- Rear half of the black piece on which a toy robot's right arm turns in the chest. The front half closes on the arm's seam.
- Datum: the shoulder axis at the robot's mid-plane; (out, up) in mm.
- Chest: an 18.2 mm bore, split front and rear, through a wall from 43.8 to 46 mm out. The seat outside is 40 mm across.
- A rubber ring, 18 mm bore and 2 mm thick, lies inside the chest against the wall. Squeezed to about 1.6 mm, it holds the pose.
- Upper arm: a 6.8 mm tube at (59.2, 17.8) and a 4.5 mm peg at (70.8, −8.5), both parallel to the seam's normal. The peg starts 4 mm behind the seam.
- Armpit trim: two 2.4 mm pegs in the seam, at (58.5, −27.3) and (56.3, −22.8).
- Front half: a 4.4 mm boss at (56.6, −11.5) stands 1 mm past the seam into this half and takes a 2.2 × 6.5 mm tapping screw.
- Load: 70 N down at the fist, 90 mm out.
- 60,000 a year.

All of the arm's load passes through an 18 mm bore, so I start with the neck in it. It is 18 mm across with a 3.4 mm wall. At its inner end the pull gives 70 × 48 = 3,360 N mm; over the 487 mm³ of both halves that is 7 MPa, little for ABS.

Inside the chest a flange 24 mm across traps the arm and squeezes the ring. Outside, a collar 34.6 mm across spreads the tilting load over the seat.

The piece is moulded in black ABS and parts on the seam. Neck, flange and the trim's peg holes all lie in that plane, so they come out as half rounds without slides.

Two eyes take the upper arm: a 7 mm bore for the tube and a 4.5 mm one for the peg, each with at least 1.5 mm of wall. Two points stop the upper arm from turning. One screw, its head in this half, closes the piece.

CAD program (build123d, mm):

```python
"""Inner arm right rear.

X runs out from the robot's mid-plane, Y up and Z back from the seam. The shoulder axis lies at Y = 218, not at Y = 0.
"""

import math
from functools import cache
from itertools import combinations
from build123d import *

def slope(degrees):
    return math.tan(math.radians(degrees))


def polar(radius, degrees, about=(0, 0)):
    return about[0] + radius * math.cos(math.radians(degrees)), about[1] + radius * math.sin(math.radians(degrees))


def box(x0, x1, y0, y1):
    return [(x0, y0), (x1, y0), (x1, y1), (x0, y1)]


WALL = 1.7  # shells
DRAFT = 1.0  # outer faces, degrees
BOSS_DRAFT = 0.6  # bosses, wells and ribs
SHUT_OFF = 3  # the edges of windows, where cavity and core shut on each other
CORNER = 0.8  # radius of the corners inside a shell
EDGE = 1.2  # the armour's edges are broken as far as this radius would
BELOW = 4  # a form reaches so far past its parting plane before it is trimmed
CEMENT = 0.04  # bond line under a cemented trim
RUB = 0.05  # a face that an O-ring draws against its mate is drawn so far off it
LINE_W, LINE_DEPTH = 0.7, 0.35  # panel lines
PEG_HOLE = 2.6
SMALL = (2.2, 6.5, 1.7, 2.4, 4.6, 4.4)
SEAT = 1.5  # plastic under a screw's head
TUBE_WALL = 1.1  # round a screw well
SPIGOT = 1.0  # a boss enters the opposite tube so far and locates the halves
FLUSH = -SPIGOT  # where a boss meets its tube if the tube ends on the parting
SHOULDER_Z, SHOULDER_X = 218, 46  # axis, and the chest's flank
TRUNNION_R, TRUNNION_FLANGE, FLANGE_X = 9, 12, (40, 42.25)
INNER_ARM = [(50.5, 244), (50, 208), (60.5, 186.6), (66.5, 187.6), (67.5, 190), (62, 244),
             (51, 243.5, 15.5), (51, 222, 18.2), (50.3, 208, 16.4), (60.7, 186.9, 11), (66, 188, 11), (66.8, 190, 11.6),
             (61.5, 243.5, 15.5), (63.2, 222, 18.2)]
COLLAR_R = 17.3
ARM_PEG, ARM_PEG_D = (70.8, 209.5), 4.5  # this peg and the upper screw's tube lock the upper arm in two eyes of the inner arm
BUTTON = (59.2, 235.8)
INNER_SCREW = (56.6, 206.5, FLUSH)
ARMPIT_PEGS = (3.8, 8.8)  # along the armpit trim, from its lower end


def inset(outline, by):
    """A polygon with its sides moved inward."""
    points = [Vector(*p) for p in outline]
    hand = math.copysign(1, sum(a.cross(b).Z for a, b in zip(points, points[1:] + points[:1])))
    moved = []
    for a, b, c in zip(points[-1:] + points[:-1], points, points[1:] + points[:1]):
        m, n = (Vector(0, 0, hand).cross(v).normalized() for v in (b - a, c - b))
        moved.append(tuple(b + (m + n) * (by / (1 + m.dot(n))))[:2])
    return moved


def stroke(path, width=LINE_W):
    """The outline of a line of even width along a path."""
    points = [Vector(*p) for p in path]
    normals = [Vector(0, 0, 1).cross(b - a).normalized() for a, b in zip(points, points[1:])]
    sides = [(m + n) * (width / 2 / (1 + m.dot(n))) for m, n in zip(normals[:1] + normals, normals + normals[-1:])]
    return [tuple(p + s)[:2] for p, s in zip(points, sides)] + [tuple(p - s)[:2] for p, s in zip(points, sides)][::-1]


def bounded(polygons):
    """The body inside flat faces."""
    return Solid(Shell([Face(Wire.make_polygon(corners)) for corners in polygons]))


def pad(outline, z0, z1, draft=DRAFT, true_at=None):
    """A drafted extrusion that narrows from z0 toward z1 and has the outline's size at true_at."""
    true_at = z0 if true_at is None else true_at
    way = math.copysign(slope(draft), z1 - z0)
    foot, top = ([(*p, z) for p in inset(outline, (z - true_at) * way)] for z in (z0, z1))
    return bounded([foot, top] + [(foot[k - 1], foot[k], top[k], top[k - 1]) for k in range(len(foot))])


def post(at, d, z0, z1, draft=BOSS_DRAFT):
    """A round boss or core pin, d across at its tip z1 and wider toward its root z0."""
    foot, height = Plane((*at[:2], z0), z_dir=(0, 0, z1 - z0)), abs(z1 - z0)
    return Solid.make_cone(d / 2 + height * slope(draft), d / 2, height, foot) if draft else Solid.make_cylinder(d / 2, height, foot)


def turned(profile, place=Plane.XY):
    """A body of revolution about the z axis of place. Profile points are (r, z); (r, z, radius) is reached by an arc."""
    with BuildPart() as body:
        with BuildSketch(Plane.XZ):
            with BuildLine():
                for a, b in zip(profile, profile[1:] + profile[:1]):
                    RadiusArc(a[:2], b[:2], b[2]) if len(b) > 2 else Line(a[:2], b[:2])
            make_face()
        revolve(axis=Axis.Z)
    return place.location * body.part.solid()


def along_x(x, y, way=1):
    """A frame on the parting plane whose z axis runs along X; the seam of what is turned about it lies below the parting."""
    return Plane((x, y, 0), x_dir=(0, 0, -1), z_dir=(way, 0, 0))


def barrel(place, r, z0, z1, lean=DRAFT):
    """A round boss or bore that lies in the parting plane; its ends lean in by the draft."""
    with BuildPart() as body:
        add(turned([(0, z0), (r, z0), (r, z1), (0, z1)], place))
        for z, way in ((z0, -1), (z1, 1)):
            split(bisect_by=Plane(place.origin + place.z_dir * (z - way * 0.001), z_dir=place.z_dir * way + Vector(0, 0, slope(lean))),
                  keep=Keep.BOTTOM)
    return body.part.solid()


@cache
def facet_planes(corners):
    """(normal, distance) of each facet of the convex body that spans the corners. Steep facets get the draft."""
    points, found = [Vector(*p) for p in corners], {}
    flat = [tuple(p) for p in points]
    for a, b, c in combinations(points, 3):
        normal = (b - a).cross(c - a)
        if normal.length > 1e-6:
            (u, v, w), d = tuple(normal.normalized()), normal.normalized().dot(a)
            heights = [u * x + v * y + w * z - d for x, y, z in flat]
            way = 1 if max(heights) < 1e-6 else -1 if min(heights) > -1e-6 else 0
            if way and way * w > -0.999:
                found[frozenset(k for k, h in enumerate(heights) if abs(h) < 1e-6)] = (normal.normalized() * way, d * way)
    planes, crown = [], []
    for on, (normal, d) in found.items():
        if normal.Z < math.sin(math.radians(DRAFT)):
            run = math.hypot(normal.X, normal.Y)
            planes.append((Vector(normal.X / run, normal.Y / run, slope(DRAFT)).normalized(), d / run * math.cos(math.radians(DRAFT))))
        elif sum(points[k].Z == 0 for k in on) > 1:
            planes.append((normal, d))
        else:
            near = [f for f in crown if f[0].normalized().get_angle(normal) < 7 and len(f[1] & on) > 1]
            crown = [f for f in crown if all(f is not n for n in near)] + [(sum((f[0] for f in near), normal), on.union(*(f[1] for f in near)))]
    return planes + [(n.normalized(), sum(n.normalized().dot(points[k]) for k in on) / len(on)) for n, on in crown]


def facet_corners(planes):
    """The polygon that each plane keeps of the body which they all bound."""
    polygons = []
    for normal, d in planes:
        frame = Plane(normal * d, z_dir=normal)
        face = [tuple(frame.origin + frame.x_dir * u + frame.y_dir * v) for u, v in box(-999, 999, -999, 999)]
        for other, limit in planes:
            if other is not normal:
                (a, b, c), kept = tuple(other), []
                over = [a * x + b * y + c * z - limit for x, y, z in face]
                for p, q, s, t in zip(face, face[1:] + face[:1], over, over[1:] + over[:1]):
                    kept += [p] * (s < 1e-6) + ([tuple(u + (v - u) * s / (s - t)
                                                       for u, v in zip(p, q))] if min(s, t) < -1e-6 and max(s, t) > 1e-6 else [])
                face = kept
        polygons.append(face if len(face) > 2 else [])
    return polygons


@cache
def edge_breaks(corners, edge):
    """The planes that break a block's sharper edges."""
    planes, breaks = facet_planes(corners), []
    for ((m, d), face), ((n, e), _) in combinations(zip(planes, facet_corners(planes + [(Vector(0, 0, -1), 0)])), 2):
        shared = [Vector(p) for p in face if abs(n.dot(Vector(p)) - e) < 1e-5]
        if len(shared) == 2 and (shared[0] - shared[1]).length > 1.5 and m.get_angle(n) > 28:
            breaks.append(((m + n).normalized(), (d + e - 2 * edge) / (m + n).length + edge))
    return breaks


@cache
def faceted_body(corners, g, edge, radius):
    planes = facet_planes(corners) + (edge_breaks(corners, edge) if edge and g > -0.6 else [])
    planes = [(n, d + g - radius) for n, d in planes] + [(Vector(0, 0, -1), BELOW)]
    core = bounded(face for face in facet_corners(planes) if face).fix()
    return core.offset_3d([], radius) if radius else core


def faceted(corners, g=0, edge=EDGE, radius=0):
    """A block of armour on the parting plane, grown by g, with its edges broken or rounded to a radius.
    Corners are (x, y) on the parting and (x, y, z) above it."""
    return faceted_body(tuple(corners), g, 0 if radius else edge, radius + g if radius and radius + g > 0.45 else 0)


def shell_block(corners, g, wall=WALL):
    """A block of a shell, grown by g; the room inside it has round corners."""
    return faceted(corners, g, radius=wall + CORNER if g == -wall else 0)


def recess(floor, outlines, z0, z1):
    """The cutter for sunk panels and panel lines: what the outlines enclose above a shrunk skin."""
    with BuildPart() as cutter:
        add([pad(o, z1, z0, BOSS_DRAFT, (z0 + z1) / 2) for o in outlines])
        add(floor, mode=Mode.SUBTRACT)
    return cutter.part


def clipped(solids, form):
    """Bosses and ribs, ended inside the wall that carries them."""
    with BuildPart() as inside:
        add(solids)
        add(form, mode=Mode.INTERSECT)
    return inside.part


def hollow(room, openings=()):
    """Makes a half shell of the part in hand: takes away what lies below the parting, its room and the openings in its rim."""
    add([Solid.make_box(800, 800, 50, Plane((-400, -400, -50))), room, *openings], mode=Mode.SUBTRACT)


def well(joint, size=SMALL, top=60):
    """The core pin for a screw's head. A screw joint is (x, y, meet, directions of webs to the wall):
    its boss and its tube meet so far inside the half with the boss."""
    return post(joint, size[4], top, SEAT - joint[2])


def webs(joint, width, tip):
    return [pad(stroke([joint[:2], polar(6.5, angle, joint)], width), 60, tip, BOSS_DRAFT, tip) for angle in joint[3:]]


def screw_joints(form, heads=(), tips=(), size=SMALL, extra=(), wall=WALL, cored=45):
    """What a shell gains and loses by its screws: a tube for each whose head lies in it, a boss for each whose tip does
    and extra bosses or ribs; then the wells, bores and pilots."""
    _, _, pilot, clear, well_d, boss_d = size
    tube_d = well_d + 2 * TUBE_WALL
    tubes = [s for j in heads for s in [post(j, tube_d, 60, 0.5)] + webs(j, tube_d - 0.8, 0.6)]
    bosses = [s for j in tips for s in [post(j, boss_d, 60, j[2])] + webs(j, boss_d - 0.6, j[2] + SPIGOT + 0.2)]
    spigots = [post(j, tube_d - 2 * slope(BOSS_DRAFT) * (0.5 + SPIGOT + j[2]), 0.5, -j[2] - SPIGOT) for j in heads]
    bores = [s for j in heads for s in (well(j, size), post(j, boss_d + 0.2, -j[2] - SPIGOT, -j[2]), post(j, clear, -j[2], SEAT - j[2], 0))]
    if tips:
        bores.append(clipped([post(j, pilot + 0.05, j[2] + cored, j[2], -0.5) for j in tips], form(-wall)))
    return [clipped(tubes + bosses + list(extra), form(-wall / 2))] + spigots, bores


def armpit_frame():
    """On the inner arm's lower slope, with X up along it."""
    top, foot = (Vector(*p) for p in INNER_ARM[1:3])
    way = (top - foot).normalized()
    return Plane(foot + way * 0.8, x_dir=way, z_dir=Vector(0, 0, 1).cross(way)).offset(CEMENT / 2)


def shoulder_collar(g):
    return barrel(along_x(0, SHOULDER_Z), COLLAR_R + g, SHOULDER_X + RUB - g, 56.9 + g)


@cache
def inner_arm_form(g):
    with BuildPart() as form:
        add([shell_block(INNER_ARM, g), shoulder_collar(g), barrel(along_x(0, SHOULDER_Z), TRUNNION_R + 2 * g, 41.2 + g, 52)])
    return form.part


def inner_arm_openings():
    pegs = [Plane(armpit_frame().from_local_coords((x, 0, 0)), x_dir=(0, 0, -1), z_dir=armpit_frame().z_dir) for x in ARMPIT_PEGS]
    return [barrel(along_x(0, SHOULDER_Z), TRUNNION_R - 2 * WALL - 0.01, 38, 44, SHUT_OFF)] + [barrel(at, PEG_HOLE / 2, -2.2, 1) for at in pegs]


def inner_arm_outside():
    """The bores of the two eyes."""
    return [post(BUTTON, SMALL[4] + 2 * TUBE_WALL + 0.2, 22, -1), post(ARM_PEG, ARM_PEG_D, 12, -1)]


@cache
def inner_arm_half(rear):
    (x, y), (peg_x, peg_y) = BUTTON, ARM_PEG
    sleeve = [post(BUTTON, 10.4, 25, 0), pad(box(x - 3, x + 4, y, y + 8), 25, 0, BOSS_DRAFT, 0)]
    eyes = [post(BUTTON, 10.3, 0, 13), post(ARM_PEG, 8.4, 0, 8.6), pad(box(63, peg_x, peg_y - 3.9, peg_y + 3.9), 0, 8.2, BOSS_DRAFT)]
    bosses, bores = screw_joints(inner_arm_form, *(([INNER_SCREW], ()) if rear else ((), [INNER_SCREW])), extra=sleeve)
    with BuildPart() as half:
        add([inner_arm_form(0), barrel(along_x(0, SHOULDER_Z), TRUNNION_FLANGE, *FLANGE_X)])
        add(recess(faceted(INNER_ARM, -LINE_DEPTH), [stroke([(60, 219), (60.5, 205), (64.8, 191), (62.5, 188.5)])], 9, 20), mode=Mode.SUBTRACT)
        hollow(inner_arm_form(-WALL), inner_arm_openings())
        add(bosses)
        add([eye - inner_arm_form(-WALL / 2) for eye in eyes])
        add(bores + inner_arm_outside(), mode=Mode.SUBTRACT)
    return half.part


result = inner_arm_half(True)
```
